A training arm's forearm is a 330 mm stock tube of imperfect roundness, which must be held between two flat side plates 460 mm apart. Two holders, 310 mm apart along the tube, pass up to 40 kN m into the plates; from the tube's axis, each plate has M16 bolts at ±135 mm and 16 mm dowels at ±100 mm, the dowels reaching 20 mm into the holder. Covers above and below need M6 threads at ±150 mm across the arm, and a 16 mm pin must be able to enter the tube from top and bottom; two holders are needed a year, for indoor use.

The tube cannot be trusted to fit a machined bore, so I leave 1.5 mm all round for poured epoxy: the bore is 333 mm. The block is milled from 6061-T6, 460 mm wide to fill the space between the plates, 370 mm high and 50 mm thick.

The two holders share 40 kN m over 310 mm, so each passes 129 kN. Four dowels take 32 kN each, about 101 MPa of bearing pressure over their 20 mm depth. The bolts then only hold the plates on; their threads are 34 mm deep because they are cut in aluminium.

The 16 mm radial holes at top and bottom do two jobs: the epoxy is poured through them, and pins can follow while it is wet. The metal is thinnest there, 18.5 mm, while the sides that take dowels and bolts have over 63 mm.

The model, in OpenSCAD:

```openscad
// Lower collar.

$fn = 96;
eps = 0.01;

THREAD_PITCH = [[6, 1], [16, 2]];
TAP_DRILL = [[6, 5], [16, 14]];

BOOM_D = 330;
COLLAR_W = 460;
COLLAR_H = 370;
BOLT = 16;
DOWEL = 16;
DOWEL_DEPTH = 20;
COLLAR_T = 50;
COLLAR_BOLT_Y = 135;
COLLAR_DOWEL_Y = 100;
COVER_SCREW_AT = 150;
BEDDING = 1.5;  // epoxy, poured round the tube as it is sold, takes up its errors of size and roundness
BOOM_PIN_D = 16;

// What drills of [diameter, depth] take out below z = 0, from the largest on; the last leaves its point.
module drill_body(steps) {
    last = steps[len(steps) - 1];
    rotate_extrude()
        polygon([
            [0, eps],
            for (i = [0 : len(steps) - 1])
                each [
                    [steps[i][0] / 2, i == 0 ? eps : -steps[i - 1][1]],
                    [steps[i][0] / 2, -steps[i][1]]
                ],
            [0, -last[1] - 0.3 * last[0]]
        ]);
}

// Holes from points on a face that looks along way.
module drill(way, points, steps) {
    for (p = points)
        translate(p)
            rotate([0, acos(way[2]), atan2(way[1], way[0])])
                drill_body(steps);
}

module tap(way, points, m, depth) {
    drill(way, points, [[m, depth], [lookup(m, TAP_DRILL), depth + 3 * lookup(m, THREAD_PITCH)]]);
}

// Blind holes for dowels and pilots.
module ream(way, points, d, depth) {
    drill(way, points, [[d, depth], [d - (d <= 12 ? 0.3 : 0.5), depth + 0.5]]);
}

function collar_bolts(x, across = COLLAR_BOLT_Y) = [for (side = [1, -1]) [x, side * across, 0]];

// They carry the boom's moment; the screws only hold the cheek on.
function collar_dowels(x) = collar_bolts(x, COLLAR_DOWEL_Y);

// It is dowelled to both cheeks before the boom is slid in. The epoxy is poured last,
// through the two radial holes; an end collar's pins go in while it is wet.
module collar() {
    difference() {
        linear_extrude(COLLAR_T, center = true)
            difference() {
                offset(r = 3)
                    square([COLLAR_W - 6, COLLAR_H - 6], center = true);
                circle(d = BOOM_D + 2 * BEDDING, $fn = 360);
            }
        for (side = [1, -1]) {
            tap([side, 0, 0], collar_bolts(side * COLLAR_W / 2), BOLT, 2 * BOLT + 2);
            ream([side, 0, 0], collar_dowels(side * COLLAR_W / 2), DOWEL, DOWEL_DEPTH + 1);
            drill([0, side, 0], [[0, side * COLLAR_H / 2, 0]], [[BOOM_PIN_D, (COLLAR_H - BOOM_D) / 2]]);
            tap([0, side, 0], [for (x = [COVER_SCREW_AT, -COVER_SCREW_AT]) [x, side * COLLAR_H / 2, 0]], 6, 15);
        }
    }
}

collar();
```
